Crimping pliers must not open before the stroke is complete, nor close again before they are fully open. This pawl, mounted in the moving handle, enforces both. 10,000 a year.

Datum: its own pin, 4.9 mm, between plates 8.3 mm apart.
- The toothed arc is centred on the toggle's knee, 26.5 mm away at 178° (x toward the grips). Tooth tips are at radius 22.3 and the rounded roots at 21.5; there are seven notches, 5.3° apart, with 40° flanks both ways. Beyond the teeth the arc drops to radius 16.
- The teeth fill the far 4 mm of the gap.
- Holding load: up to 1.8 kN.
- A light spring (0.3 mm wire, 7.5 mm long when free) hooks on an anchor at (-4.5, -12) and must centre the pawl on the knee.
- A finger must be able to free it. The handle plates' edge is 4.7 mm from the pin, on the fixed handle's side.

The double duty comes from a nose with two corners, each 6 mm from the pin and 9.5° off the middle before rounding. Pointing at the knee, the nose reaches in to radius 20.7 mm while the tooth tips stand at 22.3 mm, so it passes only when tilted. One corner wedges on closing and the other on opening.

The nose is waisted behind its corners to clear the next tooth. It is as tall as the hub, 8 mm, and the hub fills the gap and keeps the pawl square on its pin.

The tab and the spring's tail must miss the teeth, so both lie in the near half. The ribbed tab reaches about 8.3 mm from the pin, some 3.6 mm past the plates' edge. The tail's hole is 4.8 mm out and points at the anchor at rest, with the spring stretched to about 8.9 mm.

Small, with features at three levels, it is metal injection moulded to size in 42CrMo4 and hardened for its corners.

The part in OpenSCAD (millimetres):

```openscad
// Pawl.

$fn = 96;

function polar(length, angle) = length * [cos(angle), sin(angle)];
function bearing(v) = atan2(v.y, v.x);

JAW_T = 8;
C = [39, -9.5];  // knee of the toggle
PAWL_AT = [65.5, -10.5];
HANDLE_ANCHOR = [61, -22.5];
PAWL_TILT = 28;  // a corner's angle from the knee when it wedges
NOSE_HALF = 9.5;  // a corner's angle from the middle of the nose
NOSE_L = 6;
NOSE_R = 0.25;
NOSE_HOLLOW = 0.15;
NOSE_SIDE = [[-4.7, 0.85], [-2.5, 1.8]];  // waisted to clear the next tooth
WAIST_R = 0.5;
PAWL_ANGLE = bearing(PAWL_AT - C) + PAWL_TILT;
PAWL_REST = -PAWL_TILT - NOSE_HALF;
PAWL_HUB = 7.2;
PAWL_BORE = 5;
TAB_L = 6.2;
TAB_W = 4;
TAB_T = 3.2;
TAB_ANGLE = 94;
TAB_RIBS = 4;
RIB_SPREAD = 140;
RIB_R = 0.5;
TAIL_L = 4.8;
TAIL_Z = 2;
TAIL_T = 1.2;
TAIL_R = 1.3;
TAIL_HOLE = 1;
TAIL_ANGLE = bearing(HANDLE_ANCHOR - PAWL_AT) - PAWL_REST;  // at rest it points at the anchor

tab = polar(TAB_L, TAB_ANGLE);
corner = polar(-NOSE_L, -NOSE_HALF);
side = concat([corner], NOSE_SIDE);

// arm from the pivot, with round ends
module arm(length, r, angle) {
    rotate(angle)
        hull() {
            circle(r);
            translate([length, 0]) circle(r);
        }
}

module nose_profile() {
    // round the tips
    offset(r = NOSE_R) offset(delta = -NOSE_R)
        difference() {
            // round the waist
            offset(r = -WAIST_R) offset(delta = WAIST_R)
                polygon(concat(
                    [for (p = side) [p.x, -p.y]],
                    [for (i = [len(side) - 1 : -1 : 0]) side[i]]
                ));
            // hollow between the tips, its flanks run on past them
            polygon([
                [corner.x + NOSE_HOLLOW, 0],
                [corner.x - NOSE_HOLLOW, 2 * corner.y],
                [corner.x - NOSE_HOLLOW, -2 * corner.y]
            ]);
        }
}

module nose() {
    rotate(PAWL_ANGLE + NOSE_HALF)
        linear_extrude(JAW_T, center = true)
            nose_profile();
}

module finger_tab() {
    translate([0, 0, JAW_T / 2 - TAB_T])
        linear_extrude(TAB_T) {
            arm(TAB_L, TAB_W / 2, TAB_ANGLE);
            ribs();
        }
}

// ribs for the finger
module ribs() {
    for (i = [0 : TAB_RIBS - 1])
        translate(tab + polar((TAB_W - RIB_R) / 2,
                              TAB_ANGLE - RIB_SPREAD / 2 + i * RIB_SPREAD / (TAB_RIBS - 1)))
            circle(RIB_R);
}

module tail() {
    translate([0, 0, TAIL_Z])
        linear_extrude(TAIL_T, center = true)
            difference() {
                arm(TAIL_L, TAIL_R, TAIL_ANGLE);
                translate(polar(TAIL_L, TAIL_ANGLE)) circle(d = TAIL_HOLE);
            }
}

module bore() {
    cylinder(d = PAWL_BORE, h = 2 * JAW_T, center = true);
}

difference() {
    union() {
        cylinder(d = PAWL_HUB, h = JAW_T, center = true);
        nose();
        finger_tab();
        tail();
    }
    bore();
}
```
